The lower jaw of a puppet's mouth swings 15° on a pin through four printed ears, up to four times a second. Positions are from the mouth's middle, along the axis.

- Fixed ears lie between 23.2 and 25.7 mm to each side, with 2.2 mm bores.
- Moving ears lie between 26 and 28.5 to each side, with 2.3 mm bores.
- The pin goes in from one side, after the jaw is in place, and must stay there without glue, so that the jaw can be taken off again.
- The frame's walls stand 53 to each side. The mouth is put together before it is screwed in between them, and comes off whole.
- If the jaw's drive stalls, it loads the hinge with 24 N, half at each side.
- Indoors, dry, no lubricant. One pin is needed.

A 2 mm pin passes all four bores, with 0.2 mm play in the fixed ears and 0.3 in the moving ones. At each side the load acts across the 2.8 mm between the middles of two neighbouring ears: 12 x 2.8 = 34 N mm, or 43 MPa in a 2 mm section. Stainless steel 304 takes that easily and stays bright without plating.

A snap clip at each end holds it. The grooves are 1.5 mm in diameter and 0.45 wide, for DIN 6799 clips. Their inner flanks lie 28.7 mm from the middle, 0.2 outside the moving ears, so the clips don't pinch the jaw.

The pin is 61 mm long, which leaves 1.35 mm beyond each groove to back the clip. Both ends have a 0.3 mm chamfer to find the next bore as the pin is pushed through. Between a moving ear and the wall there are only 24.5 mm, so the pin goes in before the mouth is mounted, and the mouth must come off before the pin can be drawn.

It starts as bright drawn wire, so only the ends are worked, in a collet.

CAD program (build123d, mm):

```python
"""Hinge pin. It lies along z with one end at the origin; the mouth's middle is at z = HINGE_L / 2."""

from build123d import *

UP = (Align.CENTER, Align.CENTER, Align.MIN)
LEAD_IN = 0.3
ARCH_HALF = 28.5
HINGE_D = 2
HINGE_L = 61
CLIP_GROOVE_D = 1.5
CLIP_GROOVE_W = 0.45
CLIP_X = ARCH_HALF + 0.2  # a groove's inner flank

with BuildPart() as pin:
    Cylinder(HINGE_D / 2, HINGE_L, align=UP)
    chamfer(pin.edges().filter_by(GeomType.CIRCLE), LEAD_IN)
    with BuildSketch(*[Plane.XY.offset(HINGE_L / 2 + side * (CLIP_X + CLIP_GROOVE_W / 2)) for side in (-1, 1)]):
        Circle(HINGE_D)
        Circle(CLIP_GROOVE_D / 2, mode=Mode.SUBTRACT)
    extrude(amount=CLIP_GROOVE_W / 2, both=True, mode=Mode.SUBTRACT)

result = pin.part
```
